- Job: close the rear of a servo motor, carry its rear bearing and hold its feedback unit.
- Datum: the housing's rear face, z = 0, z rearward, y up.
- Housing: 190 mm square, register bore 178, 6 deep, with an O-ring at its mouth. A 5 mm dowel stands 5 proud at (90, 34).
- Four M8 rods at (±76, ±76) end at z = 14.5. Each pulls about 11 kN when warm.
- Bearing 62 x 16, z = -58 to -42. It must slide; a wave washer behind it needs 2.8 mm and pushes 120 N. Radial load about 300 N.
- Feedback unit: 100 mm body reaching z = -30; 124 mm flange seated at z = 0; three M4 screws at radius 56.5, at 30, 150 and 270 degrees. It turns for setting.
- Rear cover: seats at z = 9; pilot 170 x 5 with O-ring; four M4 screws at radius 103, the first at 54.5 degrees.
- A 13.5 x 5 mm cable plug must pass through.
- Coolant spray outside; 3,000 a year.

One piece has to line up housing, bearing, feedback and cover, so I die-cast it in A380 and turn those seats afterwards.

A pot 100 mm across sinks forward from the plate to take the feedback body. From its floor a hub carries the bearing, bored 62.02 so that the outer ring slides. The bore ends at z = -39.2, which leaves the washer its 2.8 mm. A 50 mm hole opens the hub to the pot.

The web round the pot is only 3 mm thick, so six ribs tie it to the pot's wall. The rods need more thread than the 7 mm plate at the corners offers: their bosses are 16 mm long, and the rods reach 14.5 mm into them.

The register is turned 0.08 under its bore. A 16 mm hole passes the plug, whose diagonal is 14.4 mm. Two notches in the rim let a screwdriver lift the cover.

The part in FreeCAD (millimetres):

```python
"""Rear shield."""

import math
import FreeCAD as App
import Part
from FreeCAD import Vector

SQUARE, BODY_R = 190, 27
HOUSING_AT, HOUSING_L = 72, 286
REAR_AT = HOUSING_AT + HOUSING_L
BAND_L = 9
STOCK = 0.6
LEAD_IN = 0.5
DRAFT_OUT = 1
DRAFT_IN = 2.5
REGISTER_PLAY = 0.08
GLAND_STEP = 1.6
GLAND_L = 2.7
REGISTER_D, REGISTER_L = 178, 5.5  # the shield in the housing
DOWEL_HOLE = 5.2
DOWEL_HOLE_L = 5.5
HOUSING_DOWEL = (90, 34)  # it clocks the shield
BOLT_CIRCLE = 215
FILLET = 1.5
PROFILE_RING = 187
PROFILE_FILLET = 3
ROD_D = 8
WALL = 3.5
REAR_PLATE_T, WEB_T = 7, 3
POT_BORE = 100
POT_DEPTH = 35
POT_WALL = 4
POT_DRAFT = 1.6
REAR_HUB_D, REAR_HUB_END, REAR_HOLE = 73, 60, 50
POT_RIBS, POT_RIB_R, POT_RIB_L = 6, 80, 28
ROD_BOSS_D, ROD_BOSS_L = 16, 16
COVER_PILOT_D = 170
COVER_PILOT_L = 5
COVER_SCREW_R = 103
COVER_SCREW_TURN = 54.5
COVER_BOSS_D = 12
PRY_W, PRY_H, PRY_DEPTH, PRY_TURNS = 10, 2, 2.5, (0, 270)  # notches under the cover's rim, at +x and below
GROMMET_R = 73
GROMMET_TURN = 75
GROMMET_HOLE = 16
REAR_BEARING, REAR_BEARING_AT = (30, 62, 16), 300  # 6206
WAVE_H = 2.8
CARRIER_D = 124
CARRIER_L = 30
SET_R = 56.5
SET_TURNS = (30, 150, 270)
FAR = 150
ORIGIN, X_AXIS, Z_AXIS = Vector(0, 0, 0), Vector(1, 0, 0), Vector(0, 0, 1)


def tan(degrees):
    return math.tan(math.radians(degrees))


def polar(radius, degrees):
    return radius * math.cos(math.radians(degrees)), radius * math.sin(math.radians(degrees))


CORNERS = [polar(BOLT_CIRCLE / 2, 45 + 90 * k) for k in range(4)]
COVER_SCREWS = [polar(COVER_SCREW_R, COVER_SCREW_TURN + 90 * k) for k in range(4)]
SET_SCREWS = [polar(SET_R, a) for a in SET_TURNS]
GROMMET_AT = polar(GROMMET_R, GROMMET_TURN)


def outline(corners):
    """A closed wire through corners, each a point and the radius that rounds it."""
    arcs = []
    for k, (corner, radius) in enumerate(corners):
        if not radius:
            arcs.append((corner, None, corner))
            continue
        before = (corners[k - 1][0] - corner).normalize()
        after = (corners[(k + 1) % len(corners)][0] - corner).normalize()
        half = before.getAngle(after) / 2
        inward = (before + after).normalize()
        reach = radius / math.tan(half)
        arcs.append((corner + before * reach, corner + inward * (radius / math.sin(half) - radius), corner + after * reach))
    edges = []
    for k, (start, middle, end) in enumerate(arcs):
        if middle is not None:
            edges.append(Part.Arc(start, middle, end).toShape())
        edges.append(Part.LineSegment(end, arcs[(k + 1) % len(arcs)][0]).toShape())
    return Part.Wire(edges)


def turned(points):
    """A turned piece from its half section in radius and z; a third number rounds that corner."""
    wire = outline([(Vector(p[0], 0, p[1]), p[2] if len(p) > 2 else 0) for p in points])
    return Part.Face(wire).revolve(ORIGIN, Z_AXIS, 360)


def turned_rows(rows):
    """A turned piece, from rows of diameter and z."""
    return turned([(d / 2, z) for d, z in rows])


def rectangle(x0, x1, width, z, radius=0):
    """A rectangle from x0 to x1, centred across y."""
    y = width / 2
    return outline([(Vector(x, y, z), radius) for x, y in ((x0, -y), (x1, -y), (x1, y), (x0, y))])


def drafted(length, width, radius, z, height, draft):
    """A rounded block from z upward, its walls leaning inward by the draft."""
    lean = height * tan(draft)
    foot = rectangle(-length / 2, length / 2, width, z, radius)
    top = rectangle(-length / 2 + lean, length / 2 - lean, width - 2 * lean, z + height, radius - lean)
    return Part.makeLoft([foot, top], True, True)


def tapped(diameter, pitch, thread_length, drill_length):
    """A blind tapped hole from z = 0 downward, with the drill's point."""
    core = round(diameter - pitch, 1)
    return turned_rows([(0, 0), (diameter, 0), (diameter, -thread_length), (core, -thread_length), (core, -drill_length), (0, -drill_length - core / 2 * tan(20))])


def blind(diameter, length):
    """A blind hole from z = 0 downward, with the point of the jig's drill."""
    return turned_rows([(0, 0), (diameter, 0), (diameter, -length), (0, -length - diameter / 2 * tan(31))])


def corner_room(wall, ring_d, z, inset):
    """The hollow between a ring and one corner of the body, drawn in by inset."""
    side = SQUARE / 2 - wall
    centre = SQUARE / 2 - BODY_R
    corner_r = BODY_R - wall - inset
    ring_r = ring_d / 2 + inset
    fillet_r = PROFILE_FILLET - inset
    # Centre of the fillet between the ring and the side
    p = side - PROFILE_FILLET
    q = math.sqrt((ring_d / 2 + PROFILE_FILLET) ** 2 - p ** 2)
    turn = math.degrees(math.atan2(q, p))
    dx, dy = polar(fillet_r, 270 + turn / 2)
    on_ring = polar(ring_r, turn)
    side -= inset

    def at(x, y):
        return Vector(x, y, z)

    diagonal = centre + corner_r * math.sqrt(0.5)
    return Part.Wire([
        Part.LineSegment(at(side, q), at(side, centre)).toShape(),
        Part.Arc(at(side, centre), at(diagonal, diagonal), at(centre, side)).toShape(),
        Part.LineSegment(at(centre, side), at(q, side)).toShape(),
        Part.Arc(at(q, side), at(q + dy, p + dx), at(on_ring[1], on_ring[0])).toShape(),
        Part.Arc(at(on_ring[1], on_ring[0]), at(*polar(ring_r, 45)), at(*on_ring)).toShape(),
        Part.Arc(at(*on_ring), at(p + dx, q + dy), at(side, q)).toShape(),
    ])


REGISTER_PROFILE = [(REGISTER_D - 1, REGISTER_L), (REGISTER_D - REGISTER_PLAY, REGISTER_L - 1), (REGISTER_D - REGISTER_PLAY, 0)]


def outer_stock(profile):
    """What the lathe takes off round a spigot and the face at its foot."""
    return turned_rows([*profile, (2 * FAR, profile[-1][1]), (2 * FAR, profile[0][1])])


def bore_stock(profile, mouth):
    """What the lathe takes out of a bore that opens toward mouth."""
    start = [(0, mouth)] + ([(profile[0][0], mouth)] if mouth != profile[0][1] else [])
    return turned_rows([*start, *profile, (0, profile[-1][1])])


def mouth(d, length):
    """A register's bore with the gland for its O-ring: diameter and depth."""
    return [(d + 2 * GLAND_STEP + 1, 0), (d + 2 * GLAND_STEP, LEAD_IN), (d + 2 * GLAND_STEP, GLAND_L), (d, GLAND_L), (d, length + 0.5)]


WAVE_SEAT = REAR_BEARING_AT + REAR_BEARING[2] + WAVE_H - REAR_AT
REAR_SEAT_D = REAR_BEARING[1] + 0.02  # the middle of G6: the outer ring slides
REAR_SEAT_PROFILE = [(REAR_SEAT_D + 2, -REAR_HUB_END), (REAR_SEAT_D, 1 - REAR_HUB_END), (REAR_SEAT_D, WAVE_SEAT), (REAR_HOLE - 2, WAVE_SEAT)]
COVER_SEAT_PROFILE = [(d, BAND_L - z) for d, z in mouth(COVER_PILOT_D, COVER_PILOT_L)] + [(COVER_PILOT_D - 4, BAND_L - COVER_PILOT_L - 0.5)]
CARRIER_SEAT_PROFILE = [(CARRIER_D + 4, 0), (POT_BORE + 2, 0), (POT_BORE, -1), (POT_BORE, -CARRIER_L - 1), (POT_BORE - 4, -CARRIER_L - 3)]
SET_THREAD_L, SET_DRILL_L = 11, 14


def rear_shield_casting():
    slope, web_back = tan(POT_DRAFT), WEB_T - REGISTER_L
    pot_in, pot_out, floor = POT_BORE / 2 - STOCK, POT_BORE / 2 + POT_WALL, -POT_DEPTH - POT_WALL
    inner, seat = COVER_PILOT_D / 2 - STOCK, REAR_BEARING[1] / 2 - STOCK

    shield = drafted(SQUARE, SQUARE, BODY_R, -STOCK, BAND_L + STOCK, DRAFT_OUT)
    room = Part.makeLoft([
        corner_room(WALL, PROFILE_RING, BAND_L, 0),
        corner_room(WALL, PROFILE_RING, REAR_PLATE_T, (BAND_L - REAR_PLATE_T) * tan(DRAFT_IN)),
    ], True, True)
    shield = shield.cut([room.rotated(ORIGIN, Z_AXIS, 90 * k) for k in range(4)])

    # Register, pot and bearing hub from the front; the sensor chamber from the rear
    shield = shield.fuse(turned([
        (0, 0), (REGISTER_D / 2 + STOCK, 0), (REGISTER_D / 2 + STOCK / 2, -REGISTER_L), (pot_out, -REGISTER_L, FILLET), (pot_out - POT_DEPTH * slope, floor, 4),
        (REAR_HUB_D / 2 + 0.5, floor, FILLET), (REAR_HUB_D / 2, -REAR_HUB_END), (seat + 0.3, -REAR_HUB_END), (seat - 0.5, WAVE_SEAT - STOCK), (0, WAVE_SEAT - STOCK)])).removeSplitter()
    shield = shield.cut(turned([
        (0, BAND_L), (inner + 0.2, BAND_L), (inner - 0.4, web_back, 1), (CARRIER_D / 2 + 1, web_back), (CARRIER_D / 2 + 0.6, STOCK), (pot_in + 0.2, STOCK),
        (pot_in + 0.2 - POT_DEPTH * slope, -POT_DEPTH, FILLET), (REAR_HOLE / 2 + 0.3, -POT_DEPTH), (REAR_HOLE / 2, WAVE_SEAT - STOCK), (0, WAVE_SEAT - STOCK)]))

    rib = Part.makeLoft([
        rectangle(pot_out - 2, POT_RIB_R, WALL + 1, 1 - REGISTER_L),
        rectangle(pot_out - 2, pot_out, WALL - 1, -REGISTER_L - POT_RIB_L),
    ], True, True)
    ribs = [rib.rotated(ORIGIN, Z_AXIS, SET_TURNS[0] + 360 / POT_RIBS * k) for k in range(POT_RIBS)]
    shield = shield.fuse(ribs).removeSplitter()

    set_l = SET_DRILL_L - 1
    bosses = [Part.makeCone(4.5, 5, set_l, Vector(x, y, 1 - REGISTER_L - set_l)) for x, y in SET_SCREWS]
    bosses += [Part.makeCone(ROD_BOSS_D / 2 + 0.5, ROD_BOSS_D / 2, ROD_BOSS_L - 1, Vector(x, y, 1)) for x, y in CORNERS]
    bosses += [Part.makeCone(COVER_BOSS_D / 2 - 0.6, COVER_BOSS_D / 2 - 1, BAND_L - 1, Vector(x, y, 1)) for x, y in COVER_SCREWS]
    shield = shield.fuse(bosses).removeSplitter()

    notch = drafted(2 * PRY_DEPTH, PRY_W, 1, BAND_L - PRY_H, PRY_H, -DRAFT_IN).translated(Vector(SQUARE / 2, 0, 0))
    shield = shield.cut([notch.rotated(ORIGIN, Z_AXIS, a) for a in PRY_TURNS])

    # Cored holes
    cores = [Part.makeCone(2.4, 3.1, ROD_BOSS_L + STOCK, Vector(x, y, -STOCK)) for x, y in CORNERS]
    cores.append(Part.makeCone(GROMMET_HOLE / 2, GROMMET_HOLE / 2 + 0.1, WEB_T, Vector(*GROMMET_AT, web_back - WEB_T)))
    return shield.cut(cores).removeSplitter()


shield = rear_shield_casting()
shield = shield.cut(outer_stock([(d, -z) for d, z in REGISTER_PROFILE]))
shield = shield.cut(bore_stock(REAR_SEAT_PROFILE, -REAR_HUB_END))
shield = shield.cut(bore_stock(COVER_SEAT_PROFILE, BAND_L))
shield = shield.cut(bore_stock(CARRIER_SEAT_PROFILE, 2))

holes = [Part.makeCylinder(ROD_D / 2, ROD_BOSS_L, Vector(x, y, 0)) for x, y in CORNERS]
holes += [Part.makeCylinder(2, BAND_L, Vector(x, y, 0)) for x, y in COVER_SCREWS]
holes += [tapped(4, 0.7, SET_THREAD_L, SET_DRILL_L).translated(Vector(x, y, 0)) for x, y in SET_SCREWS]
holes.append(blind(DOWEL_HOLE, DOWEL_HOLE_L).rotated(ORIGIN, X_AXIS, 180).translated(Vector(*HOUSING_DOWEL, 0)))

result = shield.cut(holes).removeSplitter()
Part.show(result)
```
